- One side wall of a robot arm that carries a patient's foot. A second wall stands 135 mm away.
- Datum: the arm's pivot; x toward the rear, y up, mm.
- Pivot hub (0, 0): 92 spigot, six M8 on a 108 circle.
- Knee pin (−740, 170): 40 diameter.
- Foot axis (−1300, 0): outside, a reducer with 70 pilot and eight M8 on a 124 circle; inside, a gearbox with the same pilot and four M6 screws on a 90 circle.
- Stop block (−1208, 16): two M10, 28 apart at 100° from x.
- Four cross webs, 90 × 20, two M8 each: at the nose, on the back at (−1072, 161) and (−153, 121), upright at (−660, 125).
- Circuit board (−400, 80): M3 at 82 × 72. Earth lug (−290, 0): M6.
- Cable clamp (−1300, −72): one M5 in the lower edge.
- Sheet covers close the back, and the belly from pivot to knee. From knee to foot the belly is open.
- Load: 1,180 N down at the foot axis, 250 out from this wall.
- Two a year.

The three bores must agree over 1,300 mm, so I cut outline and bores together on a large router from 15 mm plate of 6061-T6. A welded wall would move after boring.

The outline is deepest near the knee, where the bending peaks. The foot hangs outside both walls, whose middles are 150 mm apart, so this wall carries more than the whole load: 1,180 N × (250 + 150) / 150, about 3,150 N, while the other is pushed up. 3,150 N × 560 mm gives about 18 MPa beside the knee's bore, which is little for 6061-T6. Stiffness and threads therefore set the thickness: the covers are screwed into the plate's edges with M6, and 15 mm leaves 4.5 mm beside each thread. Between pivot and knee those screws tie sheet and walls into a box against the twist of the offset foot. Ahead of the knee the belly is open, and the twist bends the two walls against each other; the 3,150 N allow for that.

One 70 mm reamed bore centres reducer and gearbox from both sides, so their shafts line up. Gearbox and board have threads in the plate; hub, webs, reducer and stop block are screwed on through it. Corners are rounded 10 mm. The powder coat is masked off at the fits, under the earth lug, and where hub, webs, reducer, gearbox, stop block, the knee pin's sleeve and end disc, and the screw heads bear: clamped there it would creep, and the screws would slacken.

The model, in build123d:

```python
"""Inner cheek."""

import math
from collections import namedtuple
from build123d import *

ZP = (0, 0, 1)
ZN = (0, 0, -1)
BOTH = (-1, 1)
PITCH = {3: 0.5, 4: 0.7, 5: 0.8, 6: 1, 8: 1.25, 10: 1.5, 12: 1.75, 16: 2, 20: 2.5}
TAP_DRILL = {3: 2.5, 4: 3.3, 5: 4.2, 6: 5, 8: 6.8, 10: 8.5, 12: 10.2, 16: 14, 20: 17.5}
CLEAR = {3: 3.4, 4: 4.5, 5: 5.5, 6: 6.6, 8: 9, 10: 11, 12: 13.5}
DRILL_POINT = 118
CHEEK_T = 15
CHEEK_R = 10
FOOT, KNEE = (-1300, 0), (-740, 170)
END_HALF, NOSE, CROWN = 72, -1390, 238
ARM_BACK = [(NOSE, -END_HALF), (NOSE, END_HALF), (-800, CROWN), (-690, CROWN), (END_HALF, END_HALF), (END_HALF, -END_HALF)]
INNER_BELLY = [(-60, -END_HALF), (KNEE[0], 20), (-1240, -END_HALF)]
COVER_ROWS = {1: (40, 140, 240, 420, 500, 580), 2: (55,), 3: (50, 150, 250, 350, 450, 620, 710)}  # edge of the back, and distances along it
BELLY_ROW = (40, 155, 270, 385, 500, 615)
BULKHEAD = (-660, 125)
WEB_T = 20
WEB_BOLTS = (-28, 28)
WEB_SEATS = ((0, END_HALF), (1, 330), (3, 550))
ARM_EARTH = (-290, 0)
BORE = 40
HUB_PILOT = 92
HUB_PCD = 108
REDUCER_PCD = 124
REDUCER_PILOT = 70
GEAR_PCD = 90
GEAR_TILT = 18
PITCH_STOP_WAY = 10
PITCH_STOP_R = 93
PITCH_STOP_BOLTS = (-14, 14)
BOARD_HOLES = (82, 72)
BOARD_AT = (-400, 80)
Bore = namedtuple("Bore", "at along d depth tap tap_depth end ream cone pitch", defaults=(0, 0, "open", False, 0, 0))


def bolt_circle(pcd, count, start=45):
    return [(pcd / 2 * math.cos(a), pcd / 2 * math.sin(a)) for a in (math.radians(start + 360 * k / count) for k in range(count))]


def corners(w, h):
    return [(a * w / 2, b * h / 2) for a in BOTH for b in BOTH]


def blind_thread(at, along, size, depth):
    return Bore(at, along, TAP_DRILL[size], depth + 3 * PITCH[size], size, depth, "point")


def open_thread(at, along, size, depth):
    return Bore(at, along, TAP_DRILL[size], depth, size, depth)


def drill(bores):
    """Cuts a table of holes into the piece in hand."""
    cutters = []
    for b in bores:
        plane = Plane(b.at, z_dir=b.along)
        cutters.append(Solid.make_cylinder(b.d / 2, b.depth, plane))
        if b.tap:
            cutters.append(Solid.make_cylinder(b.tap / 2, b.tap_depth, plane))
        if b.cone:
            cutters.append(Solid.make_cone(b.cone / 2, 1, b.cone / 2 - 1, plane))
        if b.end == "point":
            cutters.append(Solid.make_cone(b.d / 2, 0, b.d / 2 / math.tan(math.radians(DRILL_POINT / 2)), plane.offset(b.depth)))
    add(cutters, mode=Mode.SUBTRACT)


def outline(points, radius=0):
    with BuildSketch() as shape:
        with BuildLine():
            Polyline(*points, close=True)
        make_face()
        if radius:
            fillet(shape.vertices(), radius)
    return shape.sketch


HUB_SCREWS = bolt_circle(HUB_PCD, 6, 0)


def edge_seat(points, edge, distance):
    """A place on an edge of the cheeks, with x along it and y pointing out of the arm."""
    start, end = Vector(points[edge]), Vector(points[edge + 1])
    way = (end - start).normalized()
    return Location(Plane(start + way * distance, x_dir=way, z_dir=ZP))


def flat(place, x=0, y=0):
    return tuple((place * Pos(x, y)).position)[:2]


BACK_WEBS = [edge_seat(ARM_BACK, *web) for web in WEB_SEATS]
WEBS = BACK_WEBS + [Pos(BULKHEAD) * Rot(Z=90)]
COVER_SEATS = [edge_seat(ARM_BACK, edge, distance) for edge, row in COVER_ROWS.items() for distance in row]
BELLY_SEAT, CLAMP_SEAT = edge_seat(INNER_BELLY, 0, 0), Pos(FOOT[0], -END_HALF) * Rot(Z=180)
GEAR_SEAT, PITCH_STOP_SEAT = Pos(FOOT) * Rot(Z=GEAR_TILT), Pos(FOOT) * Rot(Z=PITCH_STOP_WAY) * Pos(PITCH_STOP_R, 0)
REDUCER_HOLES, GEAR_HOLES = bolt_circle(REDUCER_PCD, 8, 22.5), bolt_circle(GEAR_PCD, 4)
CHEEK_WEB_BOLTS = [flat(seat, x, -WEB_T / 2) for seat in WEBS for x in WEB_BOLTS]
REDUCER_SCREWS = [flat(Pos(FOOT), x, y) for x, y in REDUCER_HOLES]
PITCH_STOP_SCREWS = [flat(PITCH_STOP_SEAT, 0, y) for y in PITCH_STOP_BOLTS]
BOARD_SCREWS = [flat(Pos(BOARD_AT), x, y) for x, y in corners(*BOARD_HOLES)]


def through(points, d, thick, **kind):
    return [Bore((x, y, thick / 2), ZN, d, thick, **kind) for x, y in points]


def tapped(points, size, thick):
    return [open_thread((x, y, thick / 2), ZN, size, thick) for x, y in points]


def edge_thread(seat, size, depth):
    return blind_thread((*flat(seat), 0), tuple(-seat.y_axis.direction), size, depth)


CHEEK_BORES = through(HUB_SCREWS + CHEEK_WEB_BOLTS, CLEAR[8], CHEEK_T) + through([(0, 0)], HUB_PILOT, CHEEK_T, ream=True) + through([KNEE], BORE, CHEEK_T, ream=True)
INNER_CHEEK_BORES = CHEEK_BORES + through(REDUCER_SCREWS, CLEAR[8], CHEEK_T) + through([FOOT], REDUCER_PILOT, CHEEK_T, ream=True) + through(PITCH_STOP_SCREWS, CLEAR[10], CHEEK_T)
INNER_CHEEK_BORES += tapped(BOARD_SCREWS, 3, CHEEK_T) + tapped([ARM_EARTH] + [flat(GEAR_SEAT, x, y) for x, y in GEAR_HOLES], 6, CHEEK_T)
OUTER_EDGE_BORES = [edge_thread(seat, 6, 16) for seat in COVER_SEATS + [BELLY_SEAT * Pos(x, 0) for x in BELLY_ROW]]
INNER_EDGE_BORES = OUTER_EDGE_BORES + [edge_thread(CLAMP_SEAT, 5, 15)]


def cheek_outline(belly):
    return outline((ARM_BACK + belly)[::-1], CHEEK_R)


with BuildPart() as cheek:
    extrude(cheek_outline(INNER_BELLY), CHEEK_T / 2, both=True)
    drill(INNER_CHEEK_BORES + INNER_EDGE_BORES)

result = cheek.part
```
